Wanted: the moving half of a wire clamp, 800,000 a year. A fixed copper tail, 8.6 mm wide and 0.8 thick, crosses the clamp's shaft with its underside 7.1 mm above the shaft's floor. An M5 x 0.8 screw stands on the tail and turns without travelling, so your part has to climb the screw and press the wire up against the tail.

Wires run from 2.5 to 10 mm², rigid or fine-stranded; the largest needs 5.3 mm of free height. At 2 N m the screw gives about 2000 N.

The shaft is 13.0 mm wide and 8.4 mm long in the wire's direction, and its walls must keep the part from turning. When it is fully raised, nothing may stand higher than 16.8 mm above the floor. The wire must not pull out. Box air, not sealed, -30 to +70 °C.

The thread needs depth that thin strip doesn't have. I fold 1.6 mm DC01 strip into a closed box whose ends overlap at the top: two layers give 3.2 mm, or four turns of M5 x 0.8.

The box is 12.6 mm wide and 7.8 long, so the shaft's walls stop it turning. Inside it is 9.4 mm wide, round the 8.6 mm tail. Lowered, it leaves 5.5 mm for the wire; raised, it closes to 0.11 mm, and its top is then 16.65 mm above the shaft's floor.

Each side wall carries half of 2000 N: 1000 / (1.6 x 7.8) = 80 MPa. The floor also bends, which is to be proved by overtightening. Two grooves 0.2 mm deep in the floor bite the wire. A progressive die folds the box; it is then drilled, tapped, case-hardened and zinc plated.

The part in FreeCAD (millimetres):

```python
"""Cage."""

import math

import FreeCAD as App
import Part
from FreeCAD import Vector

THREAD_D = 5
CAGE_T = 1.6
CAGE_R = 0.8
CAGE_W = 12.6
CAGE_L = 7.8
WIRE_ROOM, LAP_GAP, CORNER_GAP = 5.5, 0.05, 0.11  # the cage's round corners stop the tail CORNER_GAP, half a strand, short of floor and lap
SCORE_L, SCORE_W, SCORE_DEPTH, SCORE_PITCH = 4.4, 0.8, 0.2, 3.2  # serrations in the cage's floor
STRIP_T = 0.8


def side(path, radius, offset):
    """The edges that run offset outside a path whose corners are square, rounded and all turn the same way."""
    edges = []
    for before, corner, after in zip(path, path[1:], path[2:]):
        u = (before - corner).normalize()
        v = (after - corner).normalize()
        center = corner + (u + v) * radius
        r = radius + offset
        if not edges:
            start = before - v * offset
        arc_start, arc_end = center - v * r, center - u * r
        arc_middle = center - (u + v) * (r * math.sqrt(0.5))
        edges.append(Part.LineSegment(start, arc_start).toShape())
        edges.append(Part.Arc(arc_start, arc_middle, arc_end).toShape())
        start = arc_end
    edges.append(Part.LineSegment(start, path[-1] - u * offset).toShape())
    return edges


def bent(path, thickness, radius):
    """The section of a strip that is bent along its middle line."""
    inner = side(path, radius + thickness / 2, -thickness / 2)
    outer = side(path, radius + thickness / 2, thickness / 2)
    head = Part.makeLine(outer[0].Vertexes[0].Point, inner[0].Vertexes[0].Point)
    tail = Part.makeLine(inner[-1].Vertexes[-1].Point, outer[-1].Vertexes[-1].Point)
    return Part.Face(Part.Wire(inner + [tail] + outer[::-1] + [head]))


CAGE_X, LAP_Z = (CAGE_W - CAGE_T) / 2, 1.5 * CAGE_T + WIRE_ROOM + STRIP_T + CORNER_GAP
CAGE_LEFT = [(-CAGE_X, CAGE_T / 2), (-CAGE_X, LAP_Z), (CAGE_X - CAGE_T / 2 - CAGE_R + 0.25, LAP_Z)]
CAGE_RIGHT = [(CAGE_X, CAGE_T / 2), (CAGE_X, LAP_Z + CAGE_T + LAP_GAP), (-CAGE_X, LAP_Z + CAGE_T + LAP_GAP)]

path = [Vector(x, -CAGE_L / 2, z) for x, z in CAGE_LEFT[::-1] + CAGE_RIGHT]
cage = bent(path, CAGE_T, CAGE_R).extrude(Vector(0, CAGE_L, 0))
cage = cage.cut(Part.makeCylinder(THREAD_D / 2, 3 * CAGE_T, Vector(0, 0, LAP_Z - CAGE_T)))
for y in (-SCORE_PITCH / 2, SCORE_PITCH / 2):
    corner = Vector(-SCORE_L / 2, y - SCORE_W / 2, CAGE_T - SCORE_DEPTH)
    cage = cage.cut(Part.makeBox(SCORE_L, SCORE_W, 2 * SCORE_DEPTH, corner))

result = cage
Part.show(result)
```
